- Upper half of a rotor blade's tip. With the lower half it turns air from the hollow spar through 90° and blows it aft, to drive the rotor.
- Datum: the spar's end face, the leading edge and the blade's midplane, where the halves meet.
- Section: NACA 0018, 200 mm chord, straight behind 72 mm. The tip ends 250 mm beyond the spar, at rotor radius 3,750.
- The spar's duct is a round-ended slot, 76 × 27 mm, centred 55.5 mm behind the leading edge.
- On that line the lower half has M4 threads at 20, 70 and 130 mm; the spar has 5 mm pin holes 14 and 38 mm inside its end.
- Air: 0.4 kg/s per tip, 2.3 bar absolute, 130 °C.
- 380 rpm. Six a year.

Splitting the tip on its midplane opens the air ways to a cutter, so I mill it from 6061-T6 plate: passages first, then the airfoil.

Two passages, each 26 mm wide, run either side of an 8 mm vane that guides the air round the bend. The vane also takes the three countersunk screws and the two pins, which keeps them out of the flow. The passages are 11 mm deep in this half. At the jet, 120 mm behind the leading edge, the skin would then be only 0.6 mm thick. For the last 10 mm the depth drops to 8.75 mm, which leaves 2.8 mm and forms the throat: 910 mm² with the lower half, against about 860 mm² for ideal flow.

A 50 mm tongue enters the spar with 0.25 mm all round for glue. The half weighs about 0.94 kg and pulls some 5.4 kN, or 19 MPa in the tongue where a pin crosses it. The pull acts some 17 mm behind the tongue's middle, and the bending about doubles the stress at the rear edge; at 130 °C 6061-T6 still yields only above 200 MPa. Each gram costs 5.7 N, hence two pockets in the tail.

CAD program (FreeCAD, mm):

```python
"""Tip upper. x runs outward from the spar's end face, y aft from a line 48 mm behind the leading edge, and z up from the midplane."""

import math
import FreeCAD as App
import Part
from FreeCAD import Vector

CHORD = 200
THICKNESS = 0.18
NOSE_Y = -48
FLAT_Y = 24
DUCT_H = 27
DUCT_W = 76
DUCT_Y = 7.5
SLIDE_GAP = 0.25
EDGE_HALF = 1.2
TIP_L, TONGUE_L, CHANNEL_W, CHANNEL_H, JET_H, JET_Y, JET_L = 250, 50, 60, 22, 17.5, 72, 10
TIP_SCREWS, TIP_PINS, TIP_PIN = (20, 70, 130), (-38, -14), (5, 35)
EDGE_Y = NOSE_Y + CHORD
CLEAR = {3: 3.4, 4: 4.5, 5: 5.5, 6: 6.6, 8: 9, 10: 11}


def outline(*corners):
    """A closed face through square corners; a third number is that corner's radius."""
    points = [Vector(c[0], c[1], 0) for c in corners]
    arcs, ends = [], []
    for i, c in enumerate(corners):
        p = points[i]
        if len(c) > 2:
            r = c[2]
            before = (points[i - 1] - p).normalize()
            after = (points[(i + 1) % len(points)] - p).normalize()
            start, end = p + before * r, p + after * r
            middle = p + (before + after) * (r * (1 - math.sqrt(0.5)))
            arcs.append(Part.Arc(start, middle, end).toShape())
            ends.append((start, end))
        else:
            arcs.append(None)
            ends.append((p, p))
    edges = []
    for i, arc in enumerate(arcs):
        if arc:
            edges.append(arc)
        edges.append(Part.LineSegment(ends[i][1], ends[(i + 1) % len(ends)][0]).toShape())
    return Part.Face(Part.Wire(edges))


def extrude_both(face, amount):
    """The face extruded by amount to each side of the midplane."""
    return face.translated(Vector(0, 0, -amount)).extrude(Vector(0, 0, 2 * amount))


def drill(d, depth, *places):
    """Holes that go down from each place."""
    return [Part.makeCylinder(d / 2, depth, place, Vector(0, 0, -1)) for place in places]


def countersink(d, *places):
    """Seats for ISO 10642 heads that lie flush with each place."""
    height = 0.62 * d + 1
    return [Part.makeCone(d / 2, 1.12 * d + 1, height, place + Vector(0, 0, 1 - height)) for place in places]


def naca(y):
    """Half the thickness of the NACA four-digit section at y."""
    u = (y - NOSE_Y) / CHORD
    return 5 * THICKNESS * CHORD * (0.2969 * math.sqrt(u) - 0.126 * u - 0.3516 * u**2 + 0.2843 * u**3 - 0.1015 * u**4)


def tail_half(y):
    """Half the thickness behind FLAT_Y."""
    return naca(FLAT_Y) + (EDGE_HALF - naca(FLAT_Y)) * (y - FLAT_Y) / (EDGE_Y - FLAT_Y)


def airfoil(back):
    """The curved nose, closed by the upper corners in back and their mirror images."""
    upper = []
    for k in range(11):
        y = NOSE_Y + (FLAT_Y - NOSE_Y) * (k / 10) ** 2
        upper.append((y, naca(y)))
    nose = Part.BSplineCurve()
    nose.interpolate([Vector(0, y, -z) for y, z in upper[:0:-1]] + [Vector(0, y, z) for y, z in upper])
    corners = [upper[-1], *back, *[(y, -z) for y, z in [*back[::-1], upper[-1]]]]
    tail = Part.makePolygon([Vector(0, y, z) for y, z in corners])
    return Part.Face(Part.Wire([nose.toShape(), *tail.Edges]))


def duct_section(less=0.0):
    r = DUCT_H / 2 - less
    y0, y1 = DUCT_Y - (DUCT_W - DUCT_H) / 2, DUCT_Y + (DUCT_W - DUCT_H) / 2
    return Part.Face(Part.Wire([
        Part.LineSegment(Vector(0, y0, -r), Vector(0, y1, -r)).toShape(),
        Part.Arc(Vector(0, y1, -r), Vector(0, y1 + r, 0), Vector(0, y1, r)).toShape(),
        Part.LineSegment(Vector(0, y1, r), Vector(0, y0, r)).toShape(),
        Part.Arc(Vector(0, y0, r), Vector(0, y0 - r, 0), Vector(0, y0, -r)).toShape(),
    ]))


def tip_screw_seat(x):
    return Vector(x, DUCT_Y, naca(DUCT_Y) - 0.3)


def tip_pin_holes(x):
    return drill(TIP_PIN[0] - 0.02, 40, *[Vector(x + pin, DUCT_Y, 20) for pin in TIP_PINS])


JET_X = TIP_L - 12 - CHANNEL_W / 2


def channel_plan(width, end_y, *end_radius):
    """One of the two passages beside the turning vane (width is signed), from the spar round to end_y."""
    vane, bend = math.copysign(4, width), 44
    edges = []
    for off in (vane, width):
        edges.append([(-TONGUE_L - 12, DUCT_Y - off), (JET_X + off, DUCT_Y - off, bend + off), (JET_X + off, end_y, *end_radius)])
    return outline(*edges[0], *edges[1][::-1])


back = [(EDGE_Y, EDGE_HALF)]
notch = outline((JET_X - CHANNEL_W / 2 - 8, JET_Y, 7), (TIP_L + 10, JET_Y), (TIP_L + 10, EDGE_Y + 10), (JET_X - CHANNEL_W / 2 - 8, EDGE_Y + 10))

tip = airfoil(back).extrude(Vector(TIP_L, 0, 0))
tip = tip.fuse(duct_section(SLIDE_GAP).extrude(Vector(-TONGUE_L, 0, 0)))
upper_half = Part.makeBox(TIP_L + TONGUE_L + 20, CHORD + 20, 40, Vector(-TONGUE_L - 10, NOSE_Y - 10, 0))
tip = tip.common(upper_half)
tip = tip.cut(extrude_both(notch, 30))
for width in (-CHANNEL_W / 2, CHANNEL_W / 2):
    tip = tip.cut(extrude_both(channel_plan(width, JET_Y + 12), JET_H / 2))
    # deeper up to the throat
    tip = tip.cut(extrude_both(channel_plan(width, JET_Y - JET_L, 5), CHANNEL_H / 2))
for y0, y1 in ((46, 76), (80, 106)):  # lightening pockets
    pocket = outline((8, y0, 7), (150, y0, 7), (150, y1, 7), (8, y1, 7))
    tip = tip.cut(extrude_both(pocket, round(tail_half(y1) - 1.6)))
holes = tip_pin_holes(0)
holes += drill(CLEAR[4], 20, *[Vector(x, DUCT_Y, 20) for x in TIP_SCREWS])
holes += countersink(4, *[tip_screw_seat(x) for x in TIP_SCREWS])
for hole in holes:
    tip = tip.cut(hole)

result = tip.removeSplitter()
Part.show(result)
```
